- Closes the end of a hollow steel stub shaft in a robot's wrist. It keeps a pair of ball bearings in, and grease away from a toothed belt outside.
- Datum: the stub's end face; outward is positive.
- Stub: 32.02 mm bore, 56 mm across at its end.
- The outer bearing's face lies at −4 mm. Its outer ring slides in the bore and may be touched only between 27 and 32 mm diameter; it needs 0.05 mm of end float.
- Through the middle turns a 22 mm ground sleeve, at up to 5,200 rpm. Its track runs from 0 to 10 mm, where a pulley's hub begins.
- A bought 22 × 35 × 7 lip seal has to be held on that track.
- Later a 60 mm bearing and its seal are slid over everything from outside.
- 300 a year, one in each arm.

One turned piece can do both jobs, and it has to, since there are only 10 mm up to the pulley. Its spigot, 31.96 mm across, enters the stub's bore and ends 0.05 mm short of the bearing. The 27 mm bore lets it meet the outer ring only, and clears the turning sleeve by 2.5 mm.

The flange is 55 mm across, just under the stub's 56, so that the large bearing and seal still slide over. From the other side a 35 mm seat takes the lip seal at 2 to 9 mm, in the middle of its track and 1 mm short of the hub. A 40 mm boss gives it a 2.5 mm wall. That leaves room for three M3 heads on a 47 mm circle. The joint between flange and stub has no gasket or O-ring, so it gets flange sealant to hold the grease.

The lip runs at 6 m/s, so it must sit true: the spigot centres the part in the stub, and seat and spigot are turned in one chucking. 6061 bar is strong enough, since the part carries almost no load.

The model, in build123d:

```python
"""Bearing keeper. z = 0 is the wrist's centre; the stub (trunnion) ends at z = 77, the brief's datum, and outward is +z."""

import math
from collections import namedtuple
from build123d import *

SLIP = 0.04
CLEAR = {3: 3.4, 4: 4.5, 5: 5.5, 6: 6.6, 8: 9, 10: 11, 12: 13.5}
HEAD = {3: (5.5, 2.5), 4: (7, 3), 5: (8.5, 4), 6: (10, 5), 8: (13, 6), 10: (16, 8), 12: (18, 10)}  # ISO 4762: head, key
Bolts = namedtuple("Bolts", "count pcd m start", defaults=[0])
CROSS_BEARING = (15, 32, 9)
CROSS_BEARINGS_AT = (33, 64)
KEEPER, KEEPER_BOLTS, KEEPER_BOSS = (55, 27, 4), Bolts(3, 47, 3), 40  # holds the cross shaft's bearings in, and carries its seal
KEEPER_SPIGOT, KEEPER_FLOAT = 4, 0.05  # into the trunnion's bore, and the bearings' end float
CROSS_SEAL = (22, 35, 7)
CROSS_SEAL_AT = 79
SIDES = {"+X": (1, 0, 0), "-X": (-1, 0, 0), "+Y": (0, 1, 0), "-Y": (0, -1, 0), "+Z": (0, 0, 1), "-Z": (0, 0, -1)}
UP = (Align.CENTER, Align.CENTER, Align.MIN)
CUT = Mode.SUBTRACT
Recess = namedtuple("Recess", "name side floor at size corner height open island lead")
Holes = namedtuple("Holes", "name side level spots d depth tap head sink ream", defaults=[0, 0, 0, False])
Gallery = namedtuple("Gallery", "name start end d tap ream", defaults=[0, False])


def sign(side):
    return 1 if side[0] == "+" else -1


def point(side, level, uv=(0, 0)):
    return Vector({"X": (level, *uv), "Y": (uv[0], level, uv[1]), "Z": (*uv, level)}[side[-1]])


def across(axis, level, uv=(0, 0)):
    plane = {"X": Plane.YZ, "Y": Plane.XZ, "Z": Plane.XY}[axis[-1]]
    return Plane(point(axis, level, uv), plane.x_dir, plane.z_dir)


def seat(side, level, uv=(0, 0), turn=0):
    """The place of a part that stands on a face, with its z along the side."""
    return Plane(point(side, level, uv), across(side, 0).x_dir, SIDES[side]).location * Rot(0, 0, turn)


def polar(radius, angle, at=(0, 0)):
    return at[0] + radius * math.cos(math.radians(angle)), at[1] + radius * math.sin(math.radians(angle))


def circle_of(bolts, at=(0, 0)):
    return [polar(bolts.pcd / 2, bolts.start + 360 * k / bolts.count, at) for k in range(bolts.count)]


def oblong(size, corner=0, turn=0):
    """A circle of that diameter, or a rectangle with round corners."""
    with BuildSketch() as shape:
        if not isinstance(size, tuple):
            Circle(size / 2)
        elif 2 * corner >= min(size[:2]):
            SlotOverall(max(size[:2]), min(size[:2]), rotation=turn + 90 * (size[0] < size[1]))
        elif corner:
            RectangleRounded(size[0], size[1], corner, rotation=turn)
        else:
            Rectangle(size[0], size[1], rotation=turn)
    return shape.face()


def prism(axis, start, end, face, at=(0, 0), mode=Mode.ADD):
    return extrude(across(axis, start, at) * face, abs(end - start), point(axis, 1 if end > start else -1), mode=mode)


def turned(profile, axis="Z", at=(0, 0), mode=Mode.ADD):
    """A revolve of (radius, level) corners; a third number rounds the corner."""
    with BuildSketch() as half:
        Polygon(*[p[:2] for p in profile], align=None)
        for r, level, radius in [p for p in profile if len(p) > 2]:
            fillet(half.vertices().sort_by_distance((r, level))[0], radius)
    way, radial = point(axis, 1), across(axis, 0).x_dir
    return revolve(Plane(point(axis, 0, at), radial, radial.cross(way)) * half.face(), Axis(point(axis, 0, at), way), mode=mode)


def drilled(name, side, level, spots, m, depth, sink=0):
    """Clearance holes for screws of size m; sink is the depth of a counterbore."""
    return Holes(name, side, level, spots, CLEAR[m], depth, 0, math.ceil(HEAD[m][0] + 1) if sink else 0, sink)


def machine(cuts):
    """Cuts the faces, seats and holes of a list from the part that is being built."""
    for cut in cuts:
        if isinstance(cut, Gallery):
            way, end = cut.end - cut.start, Plane(cut.end, z_dir=cut.end - cut.start)
            extrude(end * oblong(cut.d), -way.length, mode=CUT)
            with Locations(end):  # the drill's point
                Cone(cut.d / 2, 0, 0.3 * cut.d, align=UP, mode=CUT)
            if cut.tap:
                extrude(Plane(cut.start - way.normalized(), z_dir=way) * oblong(cut.tap[0]), cut.tap[1] + 1, mode=CUT)
            continue
        out = sign(cut.side)
        if isinstance(cut, Recess):
            face, mouth = oblong(cut.size, cut.corner), cut.floor + out * cut.height
            prism(cut.side, cut.floor, mouth, face - oblong(cut.island) if cut.island else face, cut.at, CUT)
            if cut.lead:
                r = cut.size / 2
                turned([(r - 1, mouth), (r + cut.lead, mouth), (r - 1, mouth - out * (1 + cut.lead))], cut.side, cut.at, CUT)
            continue
        with Locations([seat(cut.side, cut.level, spot) for spot in cut.spots]):
            if cut.tap:
                CounterBoreHole(cut.d / 2, cut.tap[0] / 2, cut.tap[1], cut.depth)
            elif cut.head:
                CounterBoreHole(cut.d / 2, cut.head / 2, cut.sink, cut.depth)
            else:
                Cylinder(cut.d / 2, cut.depth, align=(Align.CENTER, Align.CENTER, Align.MAX), mode=CUT)


Round = namedtuple("Round", "profile cuts", defaults=[()])


def broken(profile, edge=0.5):
    """The half section, anticlockwise, with a lead-in chamfer on each outer corner that is not rounded."""
    out = []
    for before, here, after in zip(profile[-1:] + profile[:-1], profile, profile[1:] + profile[:1]):
        a, p, b = Vector(before[:2]), Vector(here[:2]), Vector(after[:2])
        if len(here) == 2 and here[0] > 0 and (p - a).cross(b - p).Z > 0.9 * (p - a).length * (b - p).length and min((p - a).length, (b - p).length) > 2.2 * edge:
            out += [tuple(p + (q - p).normalized() * edge)[:2] for q in (a, b)]
        else:
            out.append(here)
    return out


CROSS_END = CROSS_BEARINGS_AT[1] + CROSS_BEARING[2]
TRUNNION_END = CROSS_END + KEEPER_SPIGOT
KEEPER_NOSE, KEEPER_FACE, KEEPER_END = CROSS_END + KEEPER_FLOAT, TRUNNION_END + KEEPER[2], CROSS_SEAL_AT + CROSS_SEAL[2]
KEEPER_SHAPE = Round(
    [(KEEPER[1] / 2, KEEPER_NOSE), ((CROSS_BEARING[1] - SLIP) / 2, KEEPER_NOSE), ((CROSS_BEARING[1] - SLIP) / 2, TRUNNION_END), (KEEPER[0] / 2, TRUNNION_END), (KEEPER[0] / 2, KEEPER_FACE), (KEEPER_BOSS / 2, KEEPER_FACE),
     (KEEPER_BOSS / 2, KEEPER_END), (CROSS_SEAL[1] / 2, KEEPER_END), (CROSS_SEAL[1] / 2, CROSS_SEAL_AT), (KEEPER[1] / 2, CROSS_SEAL_AT)],
    [drilled("screw holes", "+Z", KEEPER_FACE, circle_of(KEEPER_BOLTS), 3, KEEPER[2] + 1)])
piece = KEEPER_SHAPE

with BuildPart() as part:
    turned(broken(piece.profile))
    machine(piece.cuts)

result = part.part
```
